This part holds the motor that turns a robot's forearm by a short belt. A cable bundle, 11 mm thick, runs along the forearm axis and must stay connected when the motor is taken out.

Datum: forearm axis; x across, y up.

- Four posts with M4 threads at (±24.5, ±25.5), ends in one plane.
- Motor: 40 mm square, 0.55 kg, centred at (0, −43.2). Pilot 30 mm; two M4 clearance holes 16.3 mm each way from its centre, up-right and down-left.
- The belt needs at least 2 mm of adjustment each way along y.
- The driven pulley, 42 mm across, lies behind on the axis; its belt should be visible.
- M4 fixings for a cable pillar at (27, −57) and an earth screw at (28.5, 6).
- The housing opening is 85 mm wide, from y = −77 to 41, round at its corners. The part may be tilted or lowered on its way through.
- 800 a year.

A closed plate would trap the cable bundle, so this one is a fork. A slot 34 mm wide runs up from the forearm axis and out at the top, and the plate comes away past the cables. Round the axis the slot widens to a 46 mm circle, which leaves the 42 mm pulley and its belt in sight.

The plate is S235, laser cut from 5 mm sheet and zinc plated. In that thickness an M4 thread has seven turns, so the motor, the cable pillar and the earth screw all fasten straight into it without nuts. The motor's pilot sits in a 30.3 mm hole.

The four post holes are upright slots with 5 mm between their end centres. They let the plate move 2.5 mm each way to tension the belt. The slimmer prong is still about 6.6 mm wide beside the circle, ample for a 0.55 kg motor.

The part in FreeCAD (millimetres):

```python
"""J4 motor plate. A fork: it comes away from the harness, and leaves the belt in sight on the reducer's pulley.

The origin lies 40 mm below the forearm axis, so y here is the brief's y plus 40.
"""

import math
import FreeCAD as App
import Part
from FreeCAD import Vector

ELBOW_OFFSET = 40
CLEAR = {3: 3.4, 4: 4.5, 5: 5.5, 6: 6.6, 8: 9}
MOTOR_50_PILOT, MOTOR_50_PCD = 30, 46
J4_CENTRES = 43.2
J4_SLOT = 5
J4_POSTS = [(y, ELBOW_OFFSET + z) for y in (-24.5, 24.5) for z in (-25.5, 25.5)]
ELBOW_PILLAR, ELBOW_EARTH, MOTOR_SHEET, J4_FORK = (27, -17), (28.5, 46), 5, (46, 34)


def polar(r, degrees):
    return r * math.cos(math.radians(degrees)), r * math.sin(math.radians(degrees))


def chain(circles):
    """Lines and arcs laid anticlockwise round circles (u, v, r) like a belt."""
    def point(circle, angle):
        return Vector(circle[0] + circle[2] * math.cos(angle), circle[1] + circle[2] * math.sin(angle), 0)

    pairs = list(zip(circles, [*circles[1:], circles[0]]))
    normals = [math.atan2(b[1] - a[1], b[0] - a[0]) - math.acos((a[2] - b[2]) / math.dist(a[:2], b[:2])) for a, b in pairs]
    edges = []
    for k, (a, b) in enumerate(pairs):
        swept = (normals[k] - normals[k - 1]) % math.tau
        edges.append(Part.Arc(*(point(a, normals[k] - share * swept) for share in (1, 0.5, 0))).toShape())
        edges.append(Part.LineSegment(point(a, normals[k]), point(b, normals[k])).toShape())
    return Part.Face(Part.Wire(edges))


def punch(spots, d):
    return [Part.makeCylinder(d / 2, MOTOR_SHEET + 2, Vector(x, y, -1)) for x, y in spots]


def through(profile):
    return profile.translated(Vector(0, 0, -1)).extrude(Vector(0, 0, MOTOR_SHEET + 2))


def fork(low, high):
    """A round opening with a straight mouth towards +y."""
    r, half = J4_FORK[0] / 2, J4_FORK[1] / 2
    shoulder = ELBOW_OFFSET + math.sqrt(r ** 2 - half ** 2)
    top = high + (high - low) / 2
    left, right = Vector(-half, shoulder, 0), Vector(half, shoulder, 0)
    arc = Part.Arc(left, Vector(0, ELBOW_OFFSET - r, 0), right).toShape()
    mouth = Part.makePolygon([right, Vector(half, top, 0), Vector(-half, top, 0), left])
    return Part.Face(Part.Wire([arc, *mouth.Edges]))


J4_MOTOR_Z = ELBOW_OFFSET - J4_CENTRES
motor_screws = [(x, J4_MOTOR_Z + y) for x, y in (polar(MOTOR_50_PCD / 2, angle) for angle in (45, 225))]

(near, low), *_, (far, high) = J4_POSTS
plate = chain([(-16, J4_MOTOR_Z - 16, 6), (16, J4_MOTOR_Z - 16, 6), (*ELBOW_PILLAR, 5), (*ELBOW_EARTH, 5), (far, high + 2.5, 5.6), (near, high + 2.5, 5.6),
               (near, low - 4, 4.7)]).extrude(Vector(0, 0, MOTOR_SHEET))

cuts = punch([(0, J4_MOTOR_Z)], MOTOR_50_PILOT + 0.3)
cuts.append(through(fork(low, high)))
for x, y in J4_POSTS:
    cuts.append(through(chain([(x, y - J4_SLOT / 2, CLEAR[4] / 2), (x, y + J4_SLOT / 2, CLEAR[4] / 2)])))
# tapped M4
cuts += punch([*motor_screws, ELBOW_PILLAR, ELBOW_EARTH], 4)

for tool in cuts:
    plate = plate.cut(tool)

result = plate.removeSplitter()
Part.show(result)
```
